The steering servo of a toy crawler sits on top of its front axle, and this is the front part of its box. Datum: axle shaft at mid-car; x rearward, y right, z up. A cover closes it at x 1.

It holds:
- 130 motor, 20.1 across, 15.1 over upright flats, 25 long, shaft end at x −1 with the body ahead of it, axis y −17.6, z 25.2
- two 2 × 18 gear pins at (y −7.7, z 23.5) and (−2.4, 31.9), front ends at x −7.05; their 8 mm long gears end in front at x −0.3 and −3.7
- output shaft at (11, 26.5), 5.8 mm tapering to 5.4, toothed from x −3.5 back, leaving forward to a crank at x −20.5
- potentiometer, 11 × 12 × 2.1, on that shaft at x 1.6
- five 1.2 mm leads, which leave rearward above the cover with their plug on

The axle's top is at z 13, with a screw seat at (−9.5, −31.5, 20). The drag link pulls 15 N at x −28.4. Dusty, 60,000 a year.

All shafts run along x, so the box is drawn that way from its seam, and every bore, boss and rib releases without slides. It is ABS, injection moulded, with 1.4 mm sides and a 1.6 mm front. The floor clears the axle by 0.2 mm.

The drag link pulls 8 mm ahead of the nearest support. A snout therefore carries the output bore from x −3.7 to −20.2. Over that 16.5 mm, the front edge takes 15 × 24.7 / 16.5 = 22 N. The bore tapers with the shaft, from 6.0 to 5.65 mm.

A barrel runs forward round the motor, where a boss and a rib hold it by its flats. Two posts take the potentiometer's corners. The leads lie under a hood that is open below and runs on over the cover, so they are laid in with the plug already fitted. The slot in the foot opens forward, in the direction of draw.

CAD program (FreeCAD, mm):

```python
"""Steering housing. Its inside is built as a solid of its own, room, and cut from the skin."""

import math
import FreeCAD as App
import Part
from FreeCAD import Vector

WALL = 1.6
DRAFT = 1
FINE_DRAFT = 0.6  # ribs, bores and journals
SMALL = dict(clear=2.3, head=4.4)  # holes for the 2 mm tapping screws
LARGE = dict(clear=2.9)  # holes for the 2.6 mm tapping screws
SEAT = 1.8  # plastic under a screw's head
MODULE = 0.5
PIN_D = 2
PIN_OVER = 0.5  # an ISO 2338 pin may be so much longer
CASE_TOP = 13
STEER_MOTOR = dict(flats=15.1, body=25)  # size 130
STEER_PINION_TEETH = 8
STEER_WHEEL_TEETH = 32
SECTOR_TEETH = 50
OUTPUT, SECOND_WAY, FIRST_WAY, MOTOR_WAY = (11, 26.5), 158, 238, 170  # each axis of the train lies so from the one that it drives
STEER_GEAR_L, STEER_FIRST_U, STEER_SECOND_U, STEER_PIN_U, END_PLAY = 8, 7.7, 4.3, -7.05, 0.15  # the two gears' backs and their pins' front ends
SECTOR_FACE = -3.5
SENSOR = dict(r=5.5, tail=6.5, thick=2.1)  # an 11 mm potentiometer with a 4 mm D hole
SENSOR_U = 1.6
OUTPUT_D = 5.6
CRANK_U = -25.5
CRANK_T = 3
BOX_FRONT = -15
BOX_SEAM = 1
BOX_FLOOR = 13.2
BOX_TOP = 37.6
BOX_WALL = 1.4
BOX_LEFT, BOX_RIGHT, BARREL_END, STEER_MOTOR_U = -27.5, 29.5, -31.5, -1
CROWN_R, CROWN_TOP, CROWN_LEFT, CROWN_FRONT = 16.5, 42.1, -11.7, -10
HOOD_V, HOOD_TOP, HOOD_FRONT, HOOD_REAR = (CROWN_LEFT, 3), 45, -9.2, 13
BOX_SCREWS, BOX_SEAT = [(28, 16.8), (-25, 39), (28, 34.5)], 2.6
BOX_EARS = [(-9.5, -31.5, 20), (16.5, 23.5, CASE_TOP + 0.5)]  # place and height of the seats under the box's two ears


def polar(r, angle, centre=(0, 0)):
    return centre[0] + r * math.cos(math.radians(angle)), centre[1] + r * math.sin(math.radians(angle))


def narrowing(length, draft):
    return abs(length) * math.tan(math.radians(draft))


STEER_STAGE = MODULE * (STEER_PINION_TEETH + STEER_WHEEL_TEETH) / 2
STEER_SECOND_AT = polar(MODULE * (STEER_PINION_TEETH + SECTOR_TEETH) / 2, SECOND_WAY, OUTPUT)
STEER_FIRST_AT = polar(STEER_STAGE, FIRST_WAY, STEER_SECOND_AT)
STEER_MOTOR_AT = polar(STEER_STAGE, MOTOR_WAY, STEER_FIRST_AT)


def outline(points, u, r=0, inset=0):
    """The wire of a convex polygon of (y, z) corners at x = u, rounded by r and then moved inwards by inset."""
    corners = [Vector(u, *p) for p in points]
    count = len(corners)
    sharp, arcs = [], []
    for k, p in enumerate(corners):
        a = (corners[k - 1] - p).normalize()
        b = (corners[(k + 1) % count] - p).normalize()
        middle = (a + b).normalize()
        half = a.getAngle(b) / 2
        p = p + middle * (inset / math.sin(half))
        sharp.append(p)
        if r:
            reach = (r - inset) / math.tan(half)
            arcs.append((p + a * reach, p + middle * ((r - inset) * (1 / math.sin(half) - 1)), p + b * reach))
    if not r:
        return Part.makePolygon(sharp + sharp[:1])
    edges = []
    for k, arc in enumerate(arcs):
        edges.append(Part.Arc(*arc).toShape())
        edges.append(Part.LineSegment(arc[2], arcs[(k + 1) % count][0]).toShape())
    return Part.Wire(edges)


def rect(y0, y1, z0, z1):
    return [(y0, z0), (y1, z0), (y1, z1), (y0, z1)]


def slot(a, b, r, u):
    """The wire of an upright slot at x = u, from its upper centre a to its lower centre b."""
    right_a, left_a = Vector(u, a[0] + r, a[1]), Vector(u, a[0] - r, a[1])
    right_b, left_b = Vector(u, b[0] + r, b[1]), Vector(u, b[0] - r, b[1])
    return Part.Wire([
        Part.Arc(right_a, Vector(u, a[0], a[1] + r), left_a).toShape(),
        Part.LineSegment(left_a, left_b).toShape(),
        Part.Arc(left_b, Vector(u, b[0], b[1] - r), right_b).toShape(),
        Part.LineSegment(right_b, right_a).toShape(),
    ])


def pad(points, u0, u1, draft=FINE_DRAFT, r=0, edge=0):
    """An extrusion from u0 that narrows toward u1 by its draft; edge rounds its far end."""
    feature = Part.makeLoft([outline(points, u0, r), outline(points, u1, r, narrowing(u1 - u0, draft))], True, True)
    if edge:
        feature = feature.makeFillet(edge, [e for e in feature.Edges if abs(e.CenterOfMass.x - u1) < 0.01])
    return feature


def rib(y0, y1, z0, z1, root, top):
    """A drafted wall whose sizes hold at its top."""
    more = narrowing(top - root, FINE_DRAFT)
    return pad(rect(y0 - more, y1 + more, z0 - more, z1 + more), root, top)


def turned(profile, at):
    """A revolve of (radius, x) corners about an axis along X."""
    points = [Vector(u, at[0] + r, at[1]) for r, u in profile]
    return Part.Face(Part.makePolygon(points + points[:1])).revolve(Vector(0, *at), Vector(1, 0, 0), 360)


def post(d, u0, u1, at, draft=DRAFT):
    """A round boss or pocket, d across at u0, that narrows toward u1."""
    return Part.makeCone(d / 2, d / 2 - narrowing(u1 - u0, draft), abs(u1 - u0), Vector(u0, *at), Vector(u1 - u0, 0, 0))


def hole(d, u0, u1, at):
    return Part.makeCylinder(d / 2, abs(u1 - u0), Vector(u0, *at), Vector(u1 - u0, 0, 0))


def seat_bore(d, mouth, floor, at, draft=0):
    """The seat of a pin or shaft, with a lead-in at its mouth."""
    s = 1 if floor > mouth else -1
    return turned([(0, mouth), (d / 2 + 0.3, mouth), (d / 2, mouth + s * 0.3), (d / 2 - narrowing(floor - mouth, draft), floor), (0, floor)], at)


def screw_seat(screw, face, seat, through, at):
    """A counterbore from face down to seat, and the clearance hole from there on."""
    return [
        post(screw["head"] + 2 * narrowing(face - seat, FINE_DRAFT), face, seat, at, FINE_DRAFT),
        hole(screw["clear"], seat, through, at),
    ]


def box_body(t, end, crown_end):
    """The steering box from its seam to end, t inside its skin, with the crown over its gears."""
    box = pad(rect(BOX_LEFT + t, BOX_RIGHT - t, BOX_FLOOR + t, BOX_TOP - t), BOX_SEAM, end, r=2.6 - t, edge=0 if t else 0.6)
    arch = post(2 * (CROWN_R - t), BOX_SEAM, crown_end, OUTPUT, FINE_DRAFT)
    arch = arch.common(Part.makeBox(BOX_SEAM - crown_end, BOX_RIGHT - BOX_LEFT, BOX_TOP, Vector(crown_end, BOX_LEFT, BOX_TOP - 2.5)))
    crown = pad(rect(CROWN_LEFT + t, OUTPUT[0], BOX_TOP - 3, CROWN_TOP - t), BOX_SEAM, crown_end)
    return box.fuse(arch).fuse(crown).removeSplitter()


def barrel_outline(t):
    v, w = STEER_MOTOR_AT
    left, right, low, high, c = v - 9.5 + t, v + 11 - t, w - 11.8 + t, w + 11.8 - t, 4.4 - t * 0.6
    return [(left + c, low), (right - c, low), (right, low + c), (right, high - c), (right - c, high), (left + c, high), (left, high - c), (left, low + c)]


def hood(t):
    """The leads rise into it from the housing, t inside its skin."""
    return pad(rect(HOOD_V[0] + t, HOOD_V[1] - t, BOX_TOP + 1, HOOD_TOP - t), BOX_SEAM, HOOD_FRONT + t, r=0.5)


def box_ear(k, root, inner):
    """A foot of the steering box; the slot for its screw opens away from the seam."""
    u, v, w = BOX_EARS[k]
    out, more = 1 if u > root else -1, narrowing(u - root, FINE_DRAFT)
    ear = pad(rect(v - 3.3, inner, w - more + 0.01, w + SEAT + more - 0.01), root, u + out * 3)
    d, height = LARGE["clear"], SEAT + 0.4
    return ear.cut([
        Part.makeCylinder(d / 2, height, Vector(u, v, w - 0.2)),
        Part.makeBox(4, d, height, Vector(min(u, u + out * 4), v - d / 2, w - 0.2)),
    ])


def steering_housing_skin():
    upper, lower = polar(5, -90, STEER_MOTOR_AT), polar(8.4, -90, STEER_MOTOR_AT)
    skin = box_body(0, BOX_FRONT, CROWN_FRONT).multiFuse([
        hood(0),
        pad(barrel_outline(0), BOX_FRONT + 1, BARREL_END, r=0.8),
        turned([(0, BARREL_END), (7.6, BARREL_END), (6.6, BARREL_END - 1.6), (4.2, BARREL_END - 1.6), (3.8, BARREL_END - 2.8), (2.6, BARREL_END - 2.8), (2.4, BARREL_END - 2), (0, BARREL_END - 2)], STEER_MOTOR_AT),
        Part.makeLoft([slot(upper, lower, 2.3, BARREL_END), slot(upper, lower, 2.3 - narrowing(1.2, 10), BARREL_END - 1.2)], True, True),
        post(9, BOX_FRONT + 1, CRANK_U + CRANK_T + 2.3, OUTPUT),
        post(5.6, BOX_FRONT + 1, BOX_FRONT - 1.6, STEER_SECOND_AT),
    ] + [post(7, BOX_SEAM, BOX_FRONT + 0.8, at, FINE_DRAFT) for at in BOX_SCREWS]).removeSplitter()
    cuts = [post(2.2, BARREL_END, BARREL_END + 0.5, polar(9.6, angle, STEER_MOTOR_AT), 10) for angle in (60, 115)]
    cuts.append(post(2.4, BOX_FRONT - 1.6, STEER_PIN_U - PIN_OVER - 1.4, STEER_SECOND_AT))
    for at in BOX_SCREWS:
        cuts += screw_seat(SMALL, BOX_FRONT - 1, BOX_SEAM - BOX_SEAT, BOX_SEAM, at)
    return skin.cut(cuts)


def standing(d, top, at, root=BOX_FRONT):
    """A boss inside the housing, d across at its top; it is cut from the housing's room."""
    return post(d + 2 * narrowing(top - root, FINE_DRAFT), root, top, at, FINE_DRAFT)


v, w = STEER_MOTOR_AT
first, second, thrust = STEER_FIRST_U - STEER_GEAR_L - END_PLAY, STEER_SECOND_U - STEER_GEAR_L - END_PLAY, SECTOR_FACE - END_PLAY

room = box_body(BOX_WALL, BOX_FRONT + WALL, CROWN_FRONT + WALL).multiFuse([
    pad(barrel_outline(BOX_WALL), BOX_FRONT + 2, BARREL_END + WALL, r=0.8),
    hood(BOX_WALL),
]).removeSplitter()
inside = [standing(6.8, BOX_SEAM, at) for at in BOX_SCREWS]
inside.append(standing(8.6, thrust, OUTPUT))
inside.append(standing(4.6, second, STEER_SECOND_AT))
inside.append(standing(4, first, STEER_FIRST_AT, BARREL_END))  # this boss and a rib hold the motor by its flats
flat, tail = STEER_MOTOR["flats"] / 2 + 0.16, STEER_MOTOR_U - STEER_MOTOR["body"] - 0.1
inside.append(rib(v - 10, v - flat, w - 0.6, w + 0.6, BARREL_END, BOX_FRONT + 9))
for s, level in ((-1, w), (1, STEER_FIRST_AT[1])):
    inside.append(rib(*sorted((v + s * 4, v + s * 11)), level - 0.6, level + 0.6, BARREL_END, tail))
for shape in inside:
    room = room.cut(shape)

# the hood runs on over the cover, so that the leads are laid in with their plug on
roof = pad(rect(*HOOD_V, CROWN_TOP + 0.05, HOOD_TOP), BOX_SEAM, HOOD_REAR, r=0.5)
roof = roof.cut(rib(HOOD_V[0] + BOX_WALL, HOOD_V[1] - BOX_WALL, BOX_TOP, HOOD_TOP - BOX_WALL, HOOD_REAR, BOX_SEAM))

added = [roof]
for s in (-1, 1):  # two posts take the corners of the sensor
    corner = (OUTPUT[0] + 4, OUTPUT[0] + SENSOR["tail"])
    inner, edge, outer = [OUTPUT[1] + s * (SENSOR["r"] + more) for more in (-1, 0.05, 1.3)]
    added.append(rib(*corner, *sorted((inner, outer)), BOX_FRONT + 1, SENSOR_U - 0.05))
    added.append(pad(rect(*corner, *sorted((edge, outer))), SENSOR_U - 0.05, SENSOR_U + SENSOR["thick"], 3))
added.append(box_ear(0, BOX_SEAM, BOX_LEFT + 0.7))
housing = steering_housing_skin().cut(room).multiFuse(added).removeSplitter()

bores = []
for top, at in ((first, STEER_FIRST_AT), (second, STEER_SECOND_AT)):
    bores.append(seat_bore(PIN_D + 0.04, top, STEER_PIN_U - PIN_OVER - 0.15, at))
bores.append(seat_bore(OUTPUT_D + 0.4, thrust, CRANK_U, OUTPUT, FINE_DRAFT))
for at, d in zip(BOX_SCREWS, (4.1, 4.1, 4.5)):
    bores.append(post(d, BOX_SEAM, BOX_SEAM - 1, at, 10))
housing = housing.cut(bores)

result = housing
Part.show(result)
```
